- Hollow motor shaft of a robot's wrist joint: it drives the gear at one end and carries brake and encoder at the other. 0.44 N m at peak, 3,030 rpm.
- Datum: rear face of the front bearing; plus is toward the brake.
- Bearings 17 x 26 x 5 mm: −5 to 0, which takes the gear's thrust, and 22.5 to 27.5 mm.
- Magnet rotor: bore 26 mm, 4 to 20 mm.
- Gear's wave generator: bore 16 mm, −27 to −19.5 mm; its last 1 mm, toward the front bearing, opens in a cone to 16.96 mm.
- Brake hub: bore 16 mm, 32.5 to 43.5 mm; its first 1 mm, toward the rear bearing, opens in the same cone.
- Encoder hub: bore 15 mm, 44 to 47.4 mm; aluminium, warm in use.
- Lip seals: 15 mm at −30.5 to −27.5 mm, and 17 mm at −8.5 to −5.5 mm.
- A 12.7 mm tube passes through and turns slowly. It must not touch.
- The seals' tracks must stay unmarked in assembly.
- 6,000 a year.

Two seals run on the shaft itself and two bearings sit on it, so I turn it from 42CrMo4, harden it and grind the seats.

The order of diameters protects the tracks. From the bearings the shaft steps down toward both ends. The wave generator's 16 mm bore passes over the 14.96 mm seal track and only then meets its own seat of 16.04 mm. The front bearing slides over the other track, 16.96 mm, to its 17.01 mm journal. Short cones lead each part onto its seat, and stop the wave generator and the brake hub.

A 28 mm collar stops the magnet rotor and gives a place to support the shaft while parts are pressed on. The encoder hub's seat is 15.06 mm, tighter than the rest, because aluminium loosens on steel when warm.

The 13.4 mm bore clears the tube by 0.35 mm. It leaves a 0.78 mm wall at the end seal, which carries no torque. At the wave generator's seat 0.44 N m makes about 1 MPa.

The model, in build123d:

```python
"""Small rotor shaft. z counts from the joint's seam toward the brake; the datum, the front bearing's rear face, lies at z = 33.5."""

from build123d import *

LEAD_IN, EDGE = 0.5, 0.3
SLIP = 0.04
PRESS = 0.02
DRIVE_PRESS = 0.04
WARM_PRESS = 0.06  # of an aluminium hub on a steel shaft that runs warm
SEAL_SECTION = 1.45
PLATE_PILOT_LENGTH = 1.5
LIP = 1.5
WAVE_HEIGHT = 1.5
RAMP = 1
BOARD = 1.6
CODE_DISC, CODE_GAP = 1.5, 1.3  # an encoder disc's thickness and its distance from the board, 0.4 from its sensor
HUB_PLAY = 0.5
HUB_STEP = 0.2
OUTPUT_SHIM = 1
TUBE_BEARING_SECTION, TUBE_BEARING_WIDTH = 3, 4  # 6701 and 6703


class Size:
    """One size of joint. z runs along its axis from the seam to the cap, +x is its side port."""

    def __init__(s, **sizes):
        vars(s).update(sizes)
        s.r, s.end = s.d / 2, s.front + s.back
        s.top, s.half_pitch = s.end + s.cap, 180 / s.screws
        s.land, s.groove = s.skirt - 0.4, s.skirt - 2 * SEAL_SECTION
        s.gear_end = s.gear_z + s.gear_length
        s.floor = s.gear_end + s.carrier_flange
        s.shelf = s.floor + s.shelf_thickness
        s.stack_z = s.floor + 1 + s.winding
        s.winding_end = s.stack_z + s.stack + s.winding
        s.plate_z = s.winding_end + 1 + PLATE_PILOT_LENGTH
        s.brake_z = s.plate_z + s.plate
        s.front_bearing_z = s.floor - s.bearing_width
        s.rear_bearing_z = s.brake_z - LIP - WAVE_HEIGHT - s.bearing_width
        s.inner_seal_z, s.outer_seal_z = s.front_bearing_z - 0.5 - s.seal_width, s.gear_z - s.seal_width
        s.cam_end, s.hub_z, s.brake_top = s.gear_z + s.spline_width + 2, s.brake_z + 2, s.brake_z + s.brake_length
        s.hub_end, s.reader_z = s.brake_top - 1, s.brake_z + s.standoff
        s.motor_disc_z, s.output_disc_z = s.reader_z - CODE_GAP - CODE_DISC, s.reader_z + BOARD + CODE_GAP
        s.tube_bearing, s.tube_bearing_z = s.tube_end + 2 * TUBE_BEARING_SECTION, s.output_disc_z - OUTPUT_SHIM - TUBE_BEARING_WIDTH
        s.tube_bearing_split, s.tube_tip, s.shaft_end = s.tube_end + 1.8, s.tube_end - HUB_STEP, s.tube_bearing_z - 2 * HUB_PLAY
        s.board_z = s.reader_z + BOARD + s.board_gap
        s.board_top = s.board_z + BOARD
        s.stub, s.pilot, s.plate_circle = s.journal - 1, s.sleeve + 0.5, (s.sleeve + s.stator) / 2
        s.side_port = Plane(origin=(s.port, 0, s.front), x_dir=(0, 0, 1), z_dir=(1, 0, 0)).location


SMALL = Size(
    name="Small", d=80, front=53, back=45, port=49, blend=4.5, cap=17, cap_bevel=(3.5, 2.5), cap_circle=70, cap_m=2.5, lug=7.4,
    wall=3.5, cap_wall=2, skirt=72.5, shelf_thickness=6, spigot=72, spigot_length=12.5, socket=64, seat_z=-3, mouth=50, dowel_circle=57, dowel_at=22.5,
    m=3, screws=8, ring_start=22.5, port_screw_z=7.5, port_seat=34.2, port_screw=8, output_screw=16, module_screw=20, rim=5.5,
    gear=14, gear_z=6, gear_d=70, gear_length=23.5, gear_circle=64, spline=50, spline_width=6, output_circle=44, teeth=35.6,
    race=54, race_width=13.6, roller=2.5, brim=2.4, gear_pilot=57, gear_m=2.5, gear_screw=16,
    carrier_flange=4, sleeve=58, hub=31, plate=5, plate_m=2, plate_screw=10, lead_circle=43.6, lead_hole=4,
    stator=50, stack=14, winding=4, stator_bore=35, stator_rim=1.6, rotor_bore=26,
    journal=17, neck=15, shoulder=19.5, shaft_bore=13.4, bearing=26, bearing_width=5, bearing_split=19.9, seal_width=3, tube=12.7, tube_end=12, tube_bore=10,
    wave_sheet=0.35, wave_free=2.3,
    brake=38, brake_length=14, brake_stroke=0.1, brake_circle=33, brake_m=2, brake_screw=20, code_disc=34.5, code_bore=20, code_seat=28, code_poles=32,
    standoff=20, board_gap=7, standoff_circle=45, reader=53, board=62, board_flat=28, tie_r=4.5, bundle=4.4, rim_way=32.7)


def chamfered(profile):
    """The (radius, z) corners of a profile of (diameter, z) or (diameter, z, chamfer)."""
    corners, out = [Vector(p[0] / 2, p[1]) for p in profile], []
    for k, (corner, given) in enumerate(zip(corners, profile)):
        beside = (corners[k - 1], corners[(k + 1) % len(corners)])
        out += [corner + (b - corner).normalized() * given[2] for b in beside] if len(given) > 2 else [corner]
    return [(round(p.X, 4), round(p.Y, 4)) for p in out]


def section(profile):
    with BuildSketch(Plane.XZ) as half:
        with BuildLine():
            Polyline(*chamfered(profile), close=True)
        make_face()
    return half.sketch


def shaft_seats(s):
    """Ground for the output seal, for the wave generator and brake hub, for the bearings, for the motor seal and the bearings' way, and for the encoder hub."""
    return s.neck - SLIP, s.stub + DRIVE_PRESS, s.journal + PRESS / 2, s.journal - SLIP, s.neck + WARM_PRESS


def shaft_profile(s):
    """It steps down toward both ends, so that nothing is pressed over a seal's track. Cones lead each part onto its seat, and stop the wave generator and the brake's hub."""
    nose, (neck, stub, journal, track, tail) = s.outer_seal_z - 0.5, shaft_seats(s)
    rotor_z, rotor_end, rear_end = s.stack_z - 1, s.stack_z + s.stack + 1, s.rear_bearing_z + s.bearing_width
    return [(s.shaft_bore, nose, EDGE), (neck - LEAD_IN, nose), (neck, nose + RAMP), (neck, s.gear_z), (stub, s.gear_z + 2 * RAMP), (stub, s.cam_end - RAMP), (track, s.cam_end),
            (track, s.front_bearing_z - RAMP), (journal, s.front_bearing_z), (journal, s.floor), (s.shoulder, s.floor), (s.shoulder, rotor_z - 2),
            (s.rotor_bore + 2, rotor_z - 2, EDGE), (s.rotor_bore + 2, rotor_z), (s.rotor_bore - SLIP, rotor_z), (s.rotor_bore - SLIP, rotor_end, LEAD_IN), (s.shoulder, rotor_end),
            (s.shoulder, s.rear_bearing_z), (journal, s.rear_bearing_z), (journal, rear_end), (track, rear_end + RAMP), (track, s.hub_z), (stub, s.hub_z + RAMP),
            (stub, s.hub_end - 2 * RAMP), (tail, s.hub_end), (tail, s.shaft_end, EDGE), (s.shaft_bore, s.shaft_end, EDGE)]


profile = shaft_profile(SMALL)

with BuildPart() as piece:
    revolve(section(profile), Axis.Z)

result = piece.part
```
